High inside a reception robot's head, a cross-piece ties the two sides of the frame together and carries a depth camera and a microphone board. From the head's centre (x across, y back, z up, mm), the sides' inner faces stand at x ±50, with 3.4 holes at y −55 and 15, z 71, reached only from outside. The camera's back lies in the plane y −86, with M3 threads at (±30, z 62) and a USB-C plug between them, on the middle line. The board's two rubber mounts stand at height 86, with M3 threads at x ±22, y 0, and its lead drops near the middle line, some 42 ahead of them. Together the two weigh 80 g. The head nods at 40 degrees a second and the camera must keep its aim. We build 600 a year.

Holding the camera's aim means holding the frame square, so one stiff piece does both jobs. It is 2 mm DC01 steel, laser cut, with three flanges folded down from a flat top, and zinc plated.

The two side flanges are 96 mm long and lie flat against the frame's sides. Their screws sit 70 mm apart, which stops the sides from racking. Since a driver reaches them only from outside, the flanges have 4.2 mm holes for M3 clinch nuts.

The front flange, 76 mm wide, reaches 35 mm below the top to back the camera. A 20 × 11 mm slot in it passes the USB-C plug between the two camera screws. In the top, 3.4 mm holes take the microphone board's mounts, and a 24 mm hole ahead of them passes its lead.

The top narrows toward the front flange, so that the bends don't run into each other at the corners.

The part in CadQuery (millimetres):

```python
"""Head bridge."""

import math

import cadquery as cq

LENS_Z = 62
FACE_Y = -86
CHEEK_X = 50
BRIDGE_Z, BRIDGE_SCREW_Z, BRIDGE_SCREW_Y, CAMERA_SCREW_X, MIC_SCREW_X = 86, 71, (-55, 15), 30, 22
CAMERA_PLUG_SLOT = (20, 11)  # passes a USB-C plug
SHEET = 2
CLEAR = {3: 3.4, 4: 4.5, 5: 5.5, 6: 6.6}
CLINCH_HOLE = {3: 4.2, 4: 5.4}
SIDES = (1, -1)  # the robot's left and right


def flange(middle, out, width, length, t=SHEET, corner=4):
    """A flange folded down from the edge of the top sheet, with its bend; inside radius t.
    middle: the middle of the edge, on the sheet's underside. out: the way the edge faces."""
    out = cq.Vector(*out)
    section = cq.Plane(origin=middle, xDir=out, normal=out.cross(cq.Vector(0, 0, 1)))
    c = math.sqrt(0.5)
    return (
        cq.Workplane(section)
        .moveTo(0, t)
        .threePointArc((2 * t * c, 2 * t * c - t), (2 * t, -t))
        .lineTo(2 * t, -t - length)
        .lineTo(t, -t - length)
        .lineTo(t, -t)
        .threePointArc((t * c, t * c - t), (0, 0))
        .close()
        .extrude(width / 2, both=True)
        .faces("<Z")
        .edges(cq.selectors.ParallelDirSelector(out))
        .fillet(corner)
    )


top, half, front = BRIDGE_Z - SHEET, CHEEK_X - 2 * SHEET, FACE_Y + 2 * SHEET

bridge = (
    cq.Workplane("XY", origin=(0, 0, top))
    .polyline([(38, front), (38, -76), (half, -68), (half, 28), (-half, 28), (-half, -68), (-38, -76), (-38, front)])
    .close()
    .pushPoints([(s * MIC_SCREW_X, 0) for s in SIDES])
    .circle(CLEAR[3] / 2)
    .pushPoints([(0, -44)])
    .circle(24 / 2)
    .extrude(SHEET)
)
for s in SIDES:
    bridge = bridge.union(flange((s * half, (28 - 68) / 2, top), (s, 0, 0), 28 + 68, 18))
bridge = bridge.union(flange((0, front, top), (0, -1, 0), 2 * 38, 31))

cheek_holes = (
    cq.Workplane("YZ")
    .pushPoints([(y, BRIDGE_SCREW_Z) for y in BRIDGE_SCREW_Y])
    .circle(CLINCH_HOLE[3] / 2)
    .extrude(CHEEK_X + 1, both=True)
)
camera_holes = (
    cq.Workplane("XZ", origin=(0, FACE_Y, 0))
    .pushPoints([(s * CAMERA_SCREW_X, LENS_Z) for s in SIDES])
    .circle(CLEAR[3] / 2)
    .extrude(-SHEET)
)
plug_slot = (
    cq.Workplane("XZ", origin=(0, FACE_Y, LENS_Z))
    .rect(*CAMERA_PLUG_SLOT)
    .extrude(-SHEET)
    .edges("|Y")
    .fillet(3)
)

result = bridge.cut(cheek_holes).cut(camera_holes).cut(plug_slot)
```
